Fixed base of a 3 kg robot arm, indoors, 300 a year. Datum: centre of the underside, x rearward, z up, mm.

- Pedestal: four M10 with Ø20 washers on a 136 square; 6 mm dowels at (48, ±78).
- Waist reducer on top, z=185: body Ø90 × 27.5 deep, flange Ø115, twelve M4 on Ø102.
- Motor on an 84-wide plate, entering from behind. Plate seats upward at z=132; M4 at x=58/102, y=±36.
- Connector box at x=120, on a 1 mm gasket: M4 at y=±44, z=22/142. Earth screw M4 at y=42, z=62.
- 2 mm lid underneath, its screw heads clear of the pedestal: M4 at (-63, ±37), (0, ±73), (88, ±48.5).
- Six turret screws on Ø126, at ±15°, ±43°, ±132°, driven from below with a 10 mm passage.
- Ø16 stop post at x=-67, foot at z=77, rocking between rubber blocks 35 × 15 × 30 high, tops at z=185. They push 6.7 kN.

Tilting moment 200 N m. The turret turns above z=186. At zero, a 3 mm key drops into notches in its rim and the base's, at x=0 on the +y side.

The box-like hollow, its rails and its bosses suit a sand casting in A356, parted on the middle plane with one core. The sole is faced first and carries the later set-ups.

The stop sets the column's diameter. Its slot is 19 mm wide on a 67 mm radius, so it reaches 76.5 mm; a Ø166 column leaves 6.5 mm outside it. A block's end of 15 × 30 mm puts 6,700 / 450 = 15 MPa on the slot's end. A separate ledge carries the post's foot.

The general wall is 6 mm and the deck 10 mm, which gives the reducer's M4 screws 2.5 diameters of thread; it is thicker only round the stop. The rear neck is 100 mm wide inside, so the 84 mm motor plate slides in under two milled rails.

The round part of the bottom opening has a 68 mm radius. That just uncovers the 10 mm passages to the turret screws, which are centred at 63 mm. The tilting moment loads each rear or front bolt with 200 / (2 × 0.136) = 735 N. When the arm points along a diagonal of the square, one bolt takes 200 / (0.136 × √2) = 1,040 N.

The part in FreeCAD (millimetres):

```python
"""Base."""

import math
import FreeCAD as App
import Part
from FreeCAD import Vector

DRAFT = 1.2
STOCK = 2  # left on cast faces that are machined
LEAD_IN = 0.5  # chamfer at the mouth of each fit
MARK = 3  # at zero, a key so wide drops into a pair of notches across each joint
REDUCER_PCD, REDUCER_SCREWS, REDUCER_M, REDUCER_BODY, REDUCER_IN_Z = 102, 12, 4, 90, -33.5
SHAFT_SHOULDER = 6.5
PLATE_T, PLATE_SLOTS_AT = 4, (22, 36)
PULLEY_LENGTH = 12.5
STAGE_CENTRES = 80
HUB_1 = 4.5
BUFFER = (25, 30, 15, 2)  # length, width, thickness and corner of the polyurethane blocks that stop axes 2 and 3: squeezed by 6 one takes 40 J, the loaded arm at full speed, at 15 kN
WAIST_BUFFER = (35, *BUFFER[1:])  # those of axis 1 are squeezed end-on: one takes the loaded arm's 35 J at 6.7 kN, and 46 J with its upper edge squeezed by 40%
FOOT_HALF, FOOT_T, FOOT_REAR = 88, 11, 80
FOOT_FRONT_HALF, FOOT_CORNER_X = 73, -42  # the front corners are cut back
FOOT_BOLTS, FOOT_SEAT = 136, 22  # square of the four M10 bolts, and the seat of each one's ISO 7089 washer
FOOT_DOWELS = (48, 78)
COLUMN_D, COLUMN_TOP = 166, 185
FOOT_BLEND, NECK_BLEND = 4, 6  # radii by which the column runs into foot and neck
BASE_WALL, DECK_T, SILL_T = 6, 10, 12
NECK_HALF, NECK_TOP, NECK_END = 56, 163, 120
HATCH, HATCH_SEAT, HATCH_DEEP = (68, 44, 108), (80, 53, 116), 5  # radius, half width and end of the opening in the sole
HATCH_SCREWS = [(x, s * y) for x, y in ((-63, 37), (0, 73), (88, 48.5)) for s in (1, -1)]
RAIL = (31.5, 41.5)  # the rails that carry motor 1
BOX_SCREWS = [(y, z) for z in (22, 142) for y in (-44, 44)]
BASE_EARTH_AT, EARTH_LUG, NECK_LUG = (42, 62), 14, 13  # y and z on the neck; width of a lug for an earth screw; depth of the lugs in the neck
STOP_R = 67
POST_D, POST_Z, POST_FOOT = 16, (77, 197), (11, 8)  # the post rocks on its conical foot, pinched between two buffers under the turret
POST_SLOT = 19
SLOT_CORNER = 4.2
POST_WINDOW, POST_FLOOR = 38, 7  # length of the window for the post in the slot's floor, and thickness of that floor
POST_BOSS, POST_LEDGE = (20, 114), (52, 32, 14)  # inner face and width of the boss round the slot; inner face, width and thickness of the ledge under the post
SWING_PCD = 126
SWING_ANGLES = (15, 43, 132)
GAP = 0.3  # by so much each buffer is squeezed against the stop post
X = Vector(1, 0, 0)
Z = Vector(0, 0, 1)
PITCH = {3: 0.5, 4: 0.7, 5: 0.8, 6: 1, 8: 1.25, 12: 1, 16: 1.5, 22: 1.5, 27: 1.5}  # from M12 up, the fine threads of panel sockets
CLEAR = {3: 3.4, 4: 4.5, 5: 5.5, 6: 6.6, 10: 11}


def slope(length, angle=DRAFT):
    return length * math.tan(math.radians(angle))


def ring(n, pcd, start=0):
    return [polar(pcd / 2, start + 360 * k / n) for k in range(n)]


def polar(r, angle):
    return r * math.cos(math.radians(angle)), r * math.sin(math.radians(angle))


def corners(x, y):
    return [(x, y), (-x, y), (-x, -y), (x, -y)]


def on_x(x, points):
    return [Vector(x, y, z) for y, z in points]


def on_z(z, points):
    return [Vector(x, y, z) for x, y in points]


def polygon(points):
    return Part.Face(Part.makePolygon([*points, points[0]]))


def edges_along(shape, way):
    """The straight edges parallel to way."""
    return [e for e in shape.Edges if isinstance(e.Curve, Part.Line) and abs(e.tangentAt(e.FirstParameter).dot(way)) > 0.9999]


def block(xs, ys, zs):
    (x0, x1), (y0, y1), (z0, z1) = sorted(xs), sorted(ys), sorted(zs)
    return Part.makeBox(x1 - x0, y1 - y0, z1 - z0, Vector(x0, y0, z0))


def rod(d, low, high):
    return Part.makeCylinder(d / 2, high - low, Vector(0, 0, low))


def spun(profile):
    """The solid that a profile of (diameter, height) sweeps about the z axis."""
    return polygon([Vector(d / 2, 0, z) for d, z in profile]).revolve(Vector(0, 0, 0), Z, 360)


def machine(part, features):
    """Cuts sets of holes into the part."""
    for kind, points, way, d, depth in features:
        wall = [(d, 0), (d, -depth), (0, -depth)]
        if kind == "tap":
            core, end = d - PITCH[d], depth + 2.5 * PITCH[d]
            wall = [*wall[:2], (core, -depth), (core, -end), (0, -end - slope(core / 2, 20))]
        elif kind in ("bore", "ream"):
            wall = [(d + 2 * LEAD_IN, 0), (d, -LEAD_IN), *wall[1:]]
        elif kind == "spot":
            wall = [(d, depth), (d, 0), (0, 0)]
        tool = spun([(0, wall[0][1]), *wall])
        turn = App.Rotation(Z, way)
        part = part.cut([tool.transformed(App.Placement(p, turn).toMatrix()) for p in points])
    return part


BELT_1 = COLUMN_TOP + REDUCER_IN_Z - HUB_1 - PULLEY_LENGTH / 2
MOTOR_1 = Vector(STAGE_CENTRES, 0, BELT_1 - PULLEY_LENGTH / 2 - SHAFT_SHOULDER)
LEDGE_1 = MOTOR_1.z + PLATE_T
SWING_RING = [polar(SWING_PCD / 2, s * angle) for angle in SWING_ANGLES for s in (1, -1)]


def on_column(edges, low, high):
    """The edges that lie on the column and end between two heights."""
    found = []
    for e in edges:
        first, last = e.FirstParameter, e.LastParameter
        points = [e.valueAt(t) for t in (first, (first + last) / 2, last)]
        if low < e.BoundBox.ZMax < high and all(abs(math.hypot(p.x, p.y) - COLUMN_D / 2) < 0.01 for p in points):
            found.append(e)
    return found


def base_skin():
    lean = slope(FOOT_FRONT_HALF) / 2
    half = [(lean - FOOT_HALF, FOOT_FRONT_HALF), (FOOT_CORNER_X, FOOT_HALF), (FOOT_REAR, FOOT_HALF), (FOOT_REAR + slope(FOOT_HALF), 0)]
    outline = [(-FOOT_HALF - lean, 0), *[(x, -y) for x, y in half], *half[2::-1]]
    foot = polygon(on_z(0, outline)).extrude(Z * (2 * FOOT_T))
    foot = foot.makeFillet(6, [e for e in edges_along(foot, Z) if abs(e.CenterOfMass.y) > 1])
    roof = [(-FOOT_HALF, FOOT_T), (0, FOOT_T + slope(FOOT_HALF)), (FOOT_HALF, FOOT_T), (FOOT_HALF, 3 * FOOT_T), (-FOOT_HALF, 3 * FOOT_T)]
    foot = foot.cut(polygon(on_x(-2 * FOOT_HALF, roof)).extrude(X * (4 * FOOT_HALF)))

    column = rod(COLUMN_D, 0, COLUMN_TOP)

    outline = [(-NECK_HALF, 0), (NECK_HALF, 0), (NECK_HALF, NECK_TOP), (0, NECK_TOP + slope(NECK_HALF)), (-NECK_HALF, NECK_TOP)]
    neck = polygon(on_x(0, outline)).extrude(X * NECK_END)
    neck = neck.makeFillet(3, [e for e in edges_along(neck, X) if abs(e.CenterOfMass.y) > 1 and e.CenterOfMass.z > 1])

    skin = foot.fuse(column).removeSplitter().fuse(neck).removeSplitter()
    skin = skin.makeFillet(NECK_BLEND, on_column(skin.Edges, 2 * FOOT_T, COLUMN_TOP - 1))
    return skin.makeFillet(FOOT_BLEND, on_column(skin.Edges, FOOT_T, 2 * FOOT_T))


def hatch(radius, half, end, low, high):
    """The keyhole shape of the opening in the sole, between two heights."""
    tongue = block((0, end), (-half, half), (low, high))
    tongue = tongue.makeFillet(9, edges_along(tongue, Z))
    keyhole = rod(2 * radius, low, high).fuse(tongue).removeSplitter()
    return keyhole.makeFillet(10, [e for e in edges_along(keyhole, Z) if abs(abs(e.CenterOfMass.y) - half) < 0.01 and e.CenterOfMass.x < radius])


def base_room(past=1):
    """The hollow of the base."""
    half, top = NECK_HALF - BASE_WALL, NECK_TOP - BASE_WALL
    room = rod(COLUMN_D - 2 * BASE_WALL, SILL_T, COLUMN_TOP - DECK_T)
    room = room.makeFillet(4, [e for e in room.Edges if isinstance(e.Curve, Part.Circle)])
    neck = block((0, NECK_END + past), (-half, half), (SILL_T, top))
    neck = neck.makeFillet(4, edges_along(neck, X))
    room = room.fuse(neck).removeSplitter()
    room = room.fuse(hatch(*HATCH, -past, SILL_T + 1)).removeSplitter()
    room = room.cut(block((-COLUMN_D, -POST_BOSS[0]), (-POST_BOSS[1] / 2, POST_BOSS[1] / 2), (BOSS_UNDER, COLUMN_TOP)))  # boss round the stop
    room = room.cut(block((-COLUMN_D, -POST_LEDGE[0]), (-POST_LEDGE[1] / 2, POST_LEDGE[1] / 2), (LEDGE_TOP - POST_LEDGE[2], LEDGE_TOP)))
    room = room.fuse(rod(REDUCER_BODY - 2 * STOCK, BOSS_UNDER, COLUMN_TOP + past)).removeSplitter()
    for s in (1, -1):
        room = room.cut(block((RAIL_FROM, NECK_END + past), (s * RAIL[0], s * RAIL[1]), (LEDGE_1 - STOCK, LEDGE_1 + 15)))  # rail of motor 1
        room = room.cut(block((RAIL_FROM, NECK_END + past), (s * RAIL[0], s * COLUMN_D), (LEDGE_1 + 3, LEDGE_1 + 15)))
        room = room.cut(block((NECK_END - NECK_LUG, NECK_END + past), (s * 37, s * half), (SILL_T, BOX_SCREWS[0][1] + 7)))  # lug for the box
        room = room.cut(block((NECK_END - 5, NECK_END + past), (s * RAIL[1], s * half), (LEDGE_1 + 15, top)))  # land for the gasket under the box's bevel
    y, z = BASE_EARTH_AT
    room = room.cut(block((NECK_END - NECK_LUG, NECK_END + past), (y - EARTH_LUG / 2, half), (z - EARTH_LUG / 2, z + EARTH_LUG / 2)))
    return room.removeSplitter()


def stop_slot(ends, floor):
    """The part of the ring round axis 1 in which the stop post moves that lies within the outline ends, from floor up."""
    slot = rod(2 * STOP_R + POST_SLOT, floor, COLUMN_TOP).cut(rod(2 * STOP_R - POST_SLOT, floor, COLUMN_TOP))
    slot = slot.common(polygon(on_z(floor, ends)).extrude(Z * (COLUMN_TOP - floor)))
    return slot.makeFillet(SLOT_CORNER, edges_along(slot, Z))


RAIL_FROM = STAGE_CENTRES - 28
SLOT_FLOOR, LEDGE_TOP = COLUMN_TOP - WAIST_BUFFER[1], POST_Z[0] + POST_FOOT[1]
BOSS_UNDER = SLOT_FLOOR - POST_FLOOR
BUFFER_SINE = ((POST_D + WAIST_BUFFER[0]) / 2 - GAP) / STOP_R  # each buffer stands so far round from the post that it pinches it
BUFFER_ANGLE = math.degrees(math.asin(BUFFER_SINE))
SLOT_APEX = WAIST_BUFFER[0] / 2 / BUFFER_SINE
STOP_SLOT = stop_slot([(SLOT_APEX + x, y) for x, y in [(0, 0), *[polar(COLUMN_D, 180 + s * BUFFER_ANGLE) for s in (-1, 1)]]], SLOT_FLOOR)  # its ends are square to the buffers
STOP_WINDOW = stop_slot([(-COLUMN_D, -POST_WINDOW / 2), (0, -POST_WINDOW / 2), (0, POST_WINDOW / 2), (-COLUMN_D, POST_WINDOW / 2)], BOSS_UNDER)

# kind, points, way out, diameter and depth
BASE_HOLES = [
    # seat of reducer 1
    ("bore", on_z(COLUMN_TOP, [(0, 0)]), Z, REDUCER_BODY, COLUMN_TOP - BOSS_UNDER + STOCK),
    # screws of reducer 1
    ("tap", on_z(COLUMN_TOP, ring(REDUCER_SCREWS, REDUCER_PCD)), Z, REDUCER_M, DECK_T + 3),
    # way in for the turret's screws
    ("drill", on_z(COLUMN_TOP, SWING_RING[:4]), Z, 10, DECK_T),
    # way in beside the stop
    ("drill", on_z(COLUMN_TOP, SWING_RING[4:]), Z, 10, COLUMN_TOP - BOSS_UNDER),
    # foot of the stop post
    ("pocket", on_z(LEDGE_TOP, [(-STOP_R, 0)]), Z, POST_D + 0.5, POST_FOOT[1]),
    # seats of the foot bolts
    ("spot", on_z(FOOT_T - 1, corners(FOOT_BOLTS / 2, FOOT_BOLTS / 2)), Z, FOOT_SEAT, 3),
    # foot bolts
    ("drill", on_z(0, corners(FOOT_BOLTS / 2, FOOT_BOLTS / 2)), -Z, CLEAR[10], FOOT_T),
    # foot dowels
    ("ream", on_z(0, [(FOOT_DOWELS[0], s * FOOT_DOWELS[1]) for s in (1, -1)]), -Z, 6, 6.5),
    # screws of the sole plate
    ("tap", on_z(HATCH_DEEP, HATCH_SCREWS), -Z, 4, 9),
    # screws of the box and the earth lead
    ("tap", on_x(NECK_END, [*BOX_SCREWS, BASE_EARTH_AT]), X, 4, 9),
]
# plate of motor 1
BASE_DEEP_HOLES = [("tap", [MOTOR_1 + p for p in on_z(PLATE_T, corners(*PLATE_SLOTS_AT))], -Z, 4, 9)]

base = base_skin().cut(base_room())
base = base.cut(hatch(*HATCH_SEAT, 0, HATCH_DEEP))
for s in (1, -1):
    base = base.cut(block((RAIL_FROM, NECK_END), (s * RAIL[0], s * RAIL[1]), (LEDGE_1 - STOCK, LEDGE_1)))
base = base.cut(STOP_SLOT).cut(STOP_WINDOW)

# zero mark of axis 1
mark_end = COLUMN_D / 2 - 6
mark = block((-MARK / 2, MARK / 2), (mark_end, COLUMN_D / 2 + MARK), (COLUMN_TOP - MARK, COLUMN_TOP))
mark = mark.fuse(Part.makeCylinder(MARK / 2, MARK, Vector(0, mark_end, COLUMN_TOP - MARK))).removeSplitter()
base = base.cut(mark)

base = machine(base, BASE_HOLES + BASE_DEEP_HOLES)

result = base.removeSplitter()
Part.show(result)
```
